Turned by a knob, this spindle drives a sliding nut down against the setting spring of an air regulator; it stays at its own height, takes 1,510 N upward and 1.5 Nm, and must hold its setting. Heights are from the top of the fixed bonnet: the spindle turns in a 12 mm hole through the 4.5 mm roof and pushes up on a needle thrust bearing, 12 mm bore and 26 mm outside, whose underside is 8.5 mm down. The nut is 14 mm long with a left-hand M10x1.5 thread below an 11 mm counterbore 3 mm deep, and its top travels from 11.5 to 33.25 mm down, where a 6.4 x 12 x 1.6 mm washer must stop it; above the roof a knob with an 8.2 mm square hole, 10 mm long, lifts 4 mm until it meets a 12 mm washer under an M4 screw. Plan for 60,000 a year, greased, at 5 to 50 °C.

A collar, a square and a thread on one axis, 60,000 times a year, suit cold heading: the collar is formed in two blows and the thread is rolled. C10C is soft enough for that, and strong enough: 1,510 N on the thread's 52 mm² core is 29 MPa. Zinc plating keeps rust off.

The 20 mm collar pushes on the thrust bearing and stops the nut at the top. Above it an 11.8 mm journal runs in the roof's 12 mm hole. The 8 mm square measures 11.3 mm over its corners, so bearing and bonnet pass over it. It ends 14 mm above the bonnet, where the washer limits the knob's lift, and is tapped M4.

The thread climbs only 1.5 / (π × 9) = 0.053, well below its friction, so the spring can't turn it back. The lower end steps down to 6.2 mm for the stop washer and is riveted over it once the nut is on.

The model, in CadQuery:

```python
"""Adjusting screw, upright; z = 0 is the collar's underside, 11.5 mm below the top of the bonnet.

BONNET_TOP, STRIP_Z and COLLAR_Z are heights over the underside of the regulator's body.
"""

import cadquery as cq

PLAY = 0.2
LIFT = 4
STRIP_Z = 170
BONNET_TOP = 160
ROOF = 4.5
SCREW_D, SCREW_PITCH, TURNS, SQUARE, JOURNAL_D, COLLAR_D, COLLAR_H = 10, 1.5, 13, 8, 11.8, 20, 3
RACE_T = 1
NEEDLE_D = 2
NUT_H = 4.5
SPIGOT_H = 9.5
RUN_OUT = 2.5
IDLE_TURNS = 1.5  # back from where the spring touches, so that the longest spring comes free too
NUT_TRAVEL, BACK_OFF = TURNS * SCREW_PITCH, IDLE_TURNS * SCREW_PITCH
COLLAR_Z = BONNET_TOP - ROOF - 2 * RACE_T - NEEDLE_D - COLLAR_H
STOP_DROP = BACK_OFF + NUT_H + SPIGOT_H + NUT_TRAVEL
STOP_BORE = 6.4
STOP_T = 1.6
TIP_D, RIVET_D, RIVET_HEAD, RIVET_H = 8, STOP_BORE - PLAY, 9.5, 2.5  # the screw's tip is riveted over that washer
SCREW_TOP, THREAD_END, SCREW_TAPPED, SCREW_DRILLED = STRIP_Z + LIFT - COLLAR_Z, STOP_DROP - 1.5, 9, 12
JOURNAL_TOP = BONNET_TOP - COLLAR_Z - 0.5


def turned(*points):
    """An outline of (radius, height) revolved about z."""
    return cq.Workplane("XZ").polyline(points).close().revolve(360, (0, 0, 0), (0, 1, 0))


def rims(*places):
    """Picks the circular edges at the given (radius, height)."""
    return lambda e: e.geomType() == "CIRCLE" and any(
        abs(e.radius() - radius) < 1e-3 and abs(e.Center().z - z) < 1e-3 for radius, z in places
    )


def tapped(d, drill, threaded, drilled):
    """A blind tapped hole, down from z = 0."""
    return turned((0, 0), (0, -drilled - 0.3 * drill), (drill / 2, -drilled), (drill / 2, -threaded), (d / 2, -threaded), (d / 2, 0))


r, blank, tip, grip = SCREW_D / 2, 4.5, TIP_D / 2, -STOP_DROP - STOP_T
screw = turned(
    (0, grip - RIVET_H), (RIVET_HEAD / 2, grip - RIVET_H), (RIVET_HEAD / 2, grip), (RIVET_D / 2, grip),
    (RIVET_D / 2, -STOP_DROP), (tip, -STOP_DROP), (tip, -THREAD_END - 1), (blank, -THREAD_END), (r, 0.5 - THREAD_END),
    (r, -RUN_OUT), (blank, -RUN_OUT), (blank, 0), (COLLAR_D / 2, 0),
    (COLLAR_D / 2, COLLAR_H), (JOURNAL_D / 2, COLLAR_H), (JOURNAL_D / 2, JOURNAL_TOP), (0, JOURNAL_TOP),
)
screw = (
    screw.edges()
    .filter(rims((RIVET_HEAD / 2, grip - RIVET_H), (blank, 0), (COLLAR_D / 2, 0), (COLLAR_D / 2, COLLAR_H)))
    .fillet(0.5)
)
screw = screw.edges().filter(rims((JOURNAL_D / 2, COLLAR_H))).fillet(0.2)

square = cq.Workplane("XY", origin=(0, 0, JOURNAL_TOP)).rect(SQUARE, SQUARE).extrude(SCREW_TOP - JOURNAL_TOP)
screw = screw.union(square).cut(tapped(4, 3.3, SCREW_TAPPED, SCREW_DRILLED).translate((0, 0, SCREW_TOP)))

result = screw
```
